An underwater robot's front camera looks out through a glass pane, which this ring holds on the housing. It has to come off on site when the glass is scratched. The datum is the housing's front face, forward positive.

- Housing, also of 304 stainless steel: M100 × 1.5 male thread from 0 to −13 mm, a relief to −16, then a 102 mm body. Mounting posts begin at −20.
- Pane: 92 mm across, 6 mm thick, in a U-shaped rubber seal 95 mm across. Seal and pane must be squeezed to 9 mm in all, from 9.6 free.
- Lens and lights behind the pane fill a circle of 67 mm, which must stay in view.
- Silty water, 10 m deep; the pressure pushes the pane on to the housing.
- Quantity: 40 a year.

Because water pushes the pane inward, the ring only has to squeeze the seal. A 4 mm lip is enough for that. Its 74 mm window leaves 3.5 mm around the lens and lights, and a 2 mm chamfer opens the view further.

I turn it from 304, like a large union nut, so it needs no paint that would flake off the thread. The housing is 304 too, and two such threads gall and can seize, so they get anti-seize paste each time the ring goes on. Behind the lip a 95.4 mm pocket, 6 mm deep, centres the seal. Then come 9 mm of M100 × 1.5 thread, with a 100.6 mm relief in front of it and behind.

The ring is 110 mm across, which leaves 4.7 mm of wall outside the reliefs. It is 28 mm long and ends 1 mm short of the housing's 102 mm body. So tightening acts on the rubber and isn't stopped by that shoulder. It also stays 5 mm clear of the mounting posts.

With a smooth, round outside, the ring couldn't be relied on to come off on site: a spanner would have nothing to hold. So I drill four 6 mm holes for a pin spanner, evenly spaced round its rim and 4 mm deep. They are centred 7 mm behind its front face, where the wall is 7.3 mm thick, so they don't break into the seal's pocket.

The model, in CadQuery:

```python
"""Camera bezel. z = 0 is the ring's own front face, 13 mm in front of the housing's front face; forward is positive."""

import cadquery as cq

CAMERA = dict(bezel=110, window=74, thread=100)
BEZEL_L = 28
BEZEL_LIP = 4
GLASS_T = 6
GLASS_SEAL = 1.5
HOUSING_FRONT = BEZEL_LIP + GLASS_T + 2 * GLASS_SEAL
NUT_START = HOUSING_FRONT + 11
NUT_END = HOUSING_FRONT + 2
SPANNER_HOLE = (6, 4)  # diameter and depth of the pin spanner's holes in the rim
SPANNER_AT = 7  # their middle, behind the front face


def pane_d(head):
    return head["thread"] - 8


def bezel_section(head):
    """Screws on the housing and presses the pane's seal against it."""
    r, thread, pane = head["bezel"] / 2, head["thread"] / 2, pane_d(head) / 2 + GLASS_SEAL + 0.2
    window = head["window"] / 2
    return [
        (thread, -NUT_START),
        (thread + 0.3, -NUT_START),
        (thread + 0.3, -BEZEL_L),
        (r - 1, -BEZEL_L),
        (r, -BEZEL_L + 1),
        (r, -2),
        (r - 2, 0),
        (window + 2, 0),
        (window, -2),
        (window, -BEZEL_LIP),
        (pane, -BEZEL_LIP),
        (pane, 5 - NUT_END),
        (thread + 0.3, 5 - NUT_END),
        (thread + 0.3, -NUT_END),
        (thread, -NUT_END),
    ]


head = CAMERA
section = bezel_section(head)

piece = cq.Workplane("XZ").polyline(section).close().revolve(360, (0, 0, 0), (0, 1, 0))

spanner_hole = (
    cq.Workplane("YZ", origin=(head["bezel"] / 2, 0, -SPANNER_AT))
    .circle(SPANNER_HOLE[0] / 2)
    .extrude(-SPANNER_HOLE[1])
)
for a in (45, 135, 225, 315):
    piece = piece.cut(spanner_hole.rotate((0, 0, 0), (0, 0, 1), a))

result = piece
```
